This flange joins a robot joint's output to a neighbouring link; 450 a year. Peak torque is 204 N m, with as much bending.

z = 0 is the link's port face, and the joint lies towards +z.

Port: 115 across, with a centring groove of outside diameter 88, inside 77 and depth 7.5. Twelve M4 hexagon screws sit on a 100 circle. They are already in their threads when the joint is offered up, because the joint's housing begins at z = 7.5 and no screw can be put in later. Heads are 2.8 high and 8.1 over corners. One radial M4 screw at z = -4 must fix the angle.

Joint: a bearing's inner ring, bore 60, faces us at z = 13.5 and must be clamped against a hub behind it. The hub has eight M5 threads on a 46 circle and a 24 mm boss that reaches to z = 0. A lip seal for a 70 shaft runs at z = 7.9 to 12.9. A split ring of 112 bore sits on the flange's rim and covers the gap between port and housing.

Since the screws are in place first, the flange has to pass over their heads. Twelve keyholes do that: a 9 mm opening for the head, then a 4.5 slot over 10 degrees. The joint goes on, twists and is tightened. With a rim 4 mm thick the heads end at z = 6.8, just under the housing.

Torque goes by friction. At a coefficient of 0.15 each M4 must clamp with 204 / (12 x 0.05 x 0.15) = 2.3 kN, which is modest. At the hub the friction acts on the bearing ring, at a radius of about 32, so the eight M5 need 204 / (8 x 0.032 x 0.15) = 5.3 kN each. That puts 160 N/mm2 on the metal under their heads, and the scatter of tightening adds to it, so I choose 7075-T6. Their heads sink 5.3 mm into the port side.

The part is turned in two chuckings, then milled. An 87.9 spigot, 7 long, centres it in the groove, and a notch there takes the radial screw. The 70 neck serves the seal, and its end face clamps the bearing ring. A 24 bore centres it on the hub.

The model, in OpenSCAD:

```openscad
// Large output flange.

$fn = 96;

out = 72.5;
front = -65;

// coupling
m = 4;
screws = 12;
pcd = 100;
keyhole = 9;
twist = 10;
pilot = 88;
spigot = 7;
spigot_wall = 3.5;
flange_d = 112;
flange_t = 4;

// output
seal_d = 70;
retainer_t = 6;
boss_d = 24;
hub_m = 5;
hub_n = 8;
hub_pcd = 46;

SPIGOT_PLAY = 0.1;
CLEAR = 4.5;
HUB_CLEAR = 5.5;
HUB_COUNTERBORE = 9;

bearing_z = front + retainer_t;
neck = out + bearing_z;
bore = pilot - 2 * spigot_wall;
spigot_d = pilot - SPIGOT_PLAY;
eps = 0.01;

// The turned piece, from (diameter, z) up its outside and down its bore.
module flange_section() {
    outside = [
        [spigot_d - 1, -spigot], [spigot_d, -spigot + 0.5], [spigot_d, 0],
        [flange_d, 0], [flange_d, flange_t],
        [seal_d, flange_t], [seal_d, neck - 0.5], [seal_d - 1, neck]
    ];
    inside = [
        [boss_d + 0.8, neck], [boss_d, neck - 0.4], [boss_d, 0],
        [bore, 0], [bore, -spigot]
    ];
    polygon([for (p = concat(outside, inside)) [p[0] / 2, p[1]]]);
}

// A slot along an arc about the origin, from angle 0.
module slot_arc(r, angle, width) {
    steps = 12;
    polygon(concat(
        [for (k = [0:steps]) (r + width / 2) * [cos(angle * k / steps), sin(angle * k / steps)]],
        [for (k = [steps:-1:0]) (r - width / 2) * [cos(angle * k / steps), sin(angle * k / steps)]]
    ));
    for (a = [0, angle])
        rotate(a) translate([r, 0]) circle(d = width);
}

// Keyholes for the heads of the coupling screws
module keyholes() {
    translate([0, 0, -eps])
        linear_extrude(flange_t + 2 * eps)
            for (k = [0:screws - 1])
                rotate(180 / screws + 360 * k / screws) {
                    slot_arc(pcd / 2, twist, CLEAR);
                    rotate(twist) translate([pcd / 2, 0]) circle(d = keyhole);
                }
}

// The notch in the spigot for the locating screw
module notch() {
    x0 = pilot / 2 - spigot_wall - 1;
    x1 = pilot / 2 + 1;
    half = m / 2 + 0.05;
    floor_z = 0.3 - m / 2;
    translate([x0, -half, -spigot - eps])
        cube([x1 - x0, 2 * half, floor_z + spigot + eps]);
}

// Counterbored from below
module hub_holes() {
    for (k = [0:hub_n - 1])
        rotate(180 / hub_n + 360 * k / hub_n)
            translate([hub_pcd / 2, 0, -eps]) {
                cylinder(d = HUB_CLEAR, h = neck + 2 * eps);
                cylinder(d = HUB_COUNTERBORE, h = hub_m + 0.3 + eps);
            }
}

difference() {
    rotate_extrude($fn = 240) flange_section();
    keyholes();
    notch();
    hub_holes();
}
```
